The tilting cradle of a camera turret hangs on both sides of a servo and carries a payload plate over it. Datum: the tilt axis, y; z is up.

- Two 28 mm discs face outward at y = ±24, each with eight M2.5 threads on a 22 mm circle, the first on the x axis. Their centres stand proud, up to 10 mm across, and are fitted before this part comes from above.
- Only one disc drives, with up to 6 N m.
- The servo between them reaches x = ±20.1 and 13 mm up; the cradle swings 90 degrees each way past it.
- The payload plate has four M2.5 bolts on a 17 mm circle, the first 22.5 degrees clockwise from x, seen from above, and a 5 mm hole in its centre that stays open through this part.
- Payload 1.2 kg with its centre up to 100 mm from the axis, or a 100 N push on the plate, within 46 mm of the axis.
- 300 a year, no press tools.

The centres stand proud, so closed holes would not pass over them. Each leg therefore has a 10.2 mm notch, open at the bottom, and five bolt holes on the upper half of the circle. 

The shape is a U of 2 mm steel S355MC, 48 mm inside and 28 mm wide. Torque enters by one leg and has to cross the corner into the back, so the back gets a stiffening lip along each long edge. The lips bend outside the 28 mm, and no relief slot narrows the corner. 

The back's top is 34.5 mm from the axis. With lips 7 mm deep, 34.5 - 7 - 20.1 leaves 7.4 mm to the servo at full tilt. Nothing guards that gap: at 6 N m a lip, 18 mm off the middle, presses a finger against the servo with 6 / 0.018 = 330 N or more. Before the cradle is run, a crush warning 25 mm high must go on the turret in sight of the gap, and hands stay out until the supply is off. In aluminium 5052-H32, which yields at about 195 MPa, I estimate the corners at 0.9 of yield when 6 N m throws the payload, a fifth past it if the plate jams, and the driven leg at 0.8 under the push. So a jam at 6 N m would bend aluminium corners for good. Steel S355MC yields at 355 MPa or more and takes the same 2 mm bends: a jam brings its corners to 1.2 x 195 / 355 = 0.66 of yield, the throw to 0.49, and the push brings the driven leg to 0.44. The cradle weighs 55 g in steel against 19 g in aluminium, which adds only 0.01 N m about the axis.

It is laser cut, bent, jig-drilled and zinc plated.

The model, in CadQuery:

```python
"""Hinge bracket. The tilt axis is y; the back of the bracket is up."""

import math
import cadquery as cq

M25_CLEAR = 2.7
PAYLOAD_CENTRE = 5
PAYLOAD_PCD, PAYLOAD_CLOCK = 17, 22.5
HORN_PCD = 22
HORN_FACE = 24  # from the middle of the servo
PILOT_D = 10
PILOT_PLAY = 0.2
SHEET_T, BEND_R = 2, 2  # steel S355MC: a jam at 6 N m would bend the corners in aluminium 5052-H32
HINGE_W, HINGE_H, HINGE_TOE, HINGE_CORNER = 28, 34.5, 3, 2.5
HINGE_BOLTS = 5
WINDOW_W, WINDOW_CORNER = 15.5, 1.2
WINDOWS = ((13.5, 18.3), (22.8, 28.4))
LEG_HOLE_D, LEG_HOLE_PITCH, LEG_HOLE_H = 2, 16, 20.5
LIP_FILLET, LIP_CORNER = 1, 1.5  # the lips bend outside the back's width, so no relief cuts into the way of the torque
LIP_L, LIP_H = 42, 7
LIP_ROOT = HINGE_W / 2 + LIP_FILLET
WEB_HOLE = PAYLOAD_CENTRE


def circle_points(diameter, count, start=0, span=360):
    """Points at even steps on a bolt circle; over less than a turn, both ends carry one."""
    step = span / (count if span == 360 else count - 1)
    angles = [math.radians(start + k * step) for k in range(count)]
    return [(diameter / 2 * math.cos(a), diameter / 2 * math.sin(a)) for a in angles]


HINGE_POINTS = circle_points(HORN_PCD, HINGE_BOLTS, span=180)
PAYLOAD_POINTS = circle_points(PAYLOAD_PCD, 4, -PAYLOAD_CLOCK)


def channel(plane, inside, height):
    """The section of a bent U: its back lies on the x axis and its legs point to +y."""
    inner = inside / 2
    outer = inner + SHEET_T
    outer_r = BEND_R + SHEET_T
    return (
        cq.Workplane(plane)
        .moveTo(-outer, height)
        .lineTo(-outer, outer_r)
        .tangentArcPoint((outer_r, -outer_r))
        .lineTo(outer - outer_r, 0)
        .tangentArcPoint((outer_r, outer_r))
        .lineTo(outer, height)
        .lineTo(inner, height)
        .lineTo(inner, SHEET_T + BEND_R)
        .tangentArcPoint((-BEND_R, -BEND_R))
        .lineTo(-inner + BEND_R, SHEET_T)
        .tangentArcPoint((-BEND_R, BEND_R))
        .lineTo(-inner, height)
        .close()
    )


def hinge_leg(height):
    """The outline of the hinge bracket's legs up to that height, through both legs, with the tilt axis at the origin."""
    notch = PILOT_D + PILOT_PLAY
    reach = HORN_FACE + SHEET_T
    side, r = HINGE_W / 2, HINGE_CORNER
    leg = (
        cq.Workplane("XZ")
        .moveTo(-side, height)
        .lineTo(-side, -HINGE_TOE + r)
        .tangentArcPoint((r, -r))
        .lineTo(-notch / 2 - r, -HINGE_TOE)
        .tangentArcPoint((r, r))
        .lineTo(-notch / 2, 0)
        .threePointArc((0, notch / 2), (notch / 2, 0))
        .lineTo(notch / 2, -HINGE_TOE + r)
        .tangentArcPoint((r, -r))
        .lineTo(side - r, -HINGE_TOE)
        .tangentArcPoint((r, r))
        .lineTo(side, height)
        .close()
        .extrude(reach, both=True)
    )
    for low, high in WINDOWS:
        window = (
            cq.Workplane("XZ", origin=(0, 0, (low + high) / 2))
            .rect(WINDOW_W, high - low)
            .extrude(reach, both=True)
            .edges("|Y")
            .fillet(WINDOW_CORNER)
        )
        leg = leg.cut(window)
    leg = leg.cut(
        cq.Workplane("XZ")
        .pushPoints([(LEG_HOLE_PITCH / 2, LEG_HOLE_H), (-LEG_HOLE_PITCH / 2, LEG_HOLE_H)])
        .circle(LEG_HOLE_D / 2)
        .extrude(reach, both=True)
    )
    # Holes for the screws into the discs
    return leg.cut(
        cq.Workplane("XZ")
        .pushPoints(HINGE_POINTS)
        .circle(M25_CLEAR / 2)
        .extrude(reach, both=True)
    )


legs = channel(
    cq.Plane(origin=(0, 0, HINGE_H), xDir=(0, -1, 0), normal=(1, 0, 0)),
    2 * HORN_FACE,
    HINGE_H + HINGE_TOE,
).extrude(HINGE_W / 2, both=True)

# Stiffening lips along both edges of the back
lips = (
    channel(
        cq.Plane(origin=(0, 0, HINGE_H), xDir=(1, 0, 0), normal=(0, 1, 0)),
        2 * (LIP_ROOT + BEND_R),
        LIP_H,
    )
    .extrude(LIP_L / 2, both=True)
    .faces("<Z")
    .edges("|X")
    .fillet(LIP_CORNER)
)

bracket = (
    legs.intersect(hinge_leg(HINGE_H))
    .union(lips)
    .edges("|Z")
    .edges(">Z")
    .fillet(LIP_FILLET)
)

back = cq.Workplane("XY", origin=(0, 0, HINGE_H))
bracket = bracket.cut(back.circle(WEB_HOLE / 2).extrude(-SHEET_T))
bracket = bracket.cut(back.pushPoints(PAYLOAD_POINTS).circle(M25_CLEAR / 2).extrude(-SHEET_T))

result = bracket
```
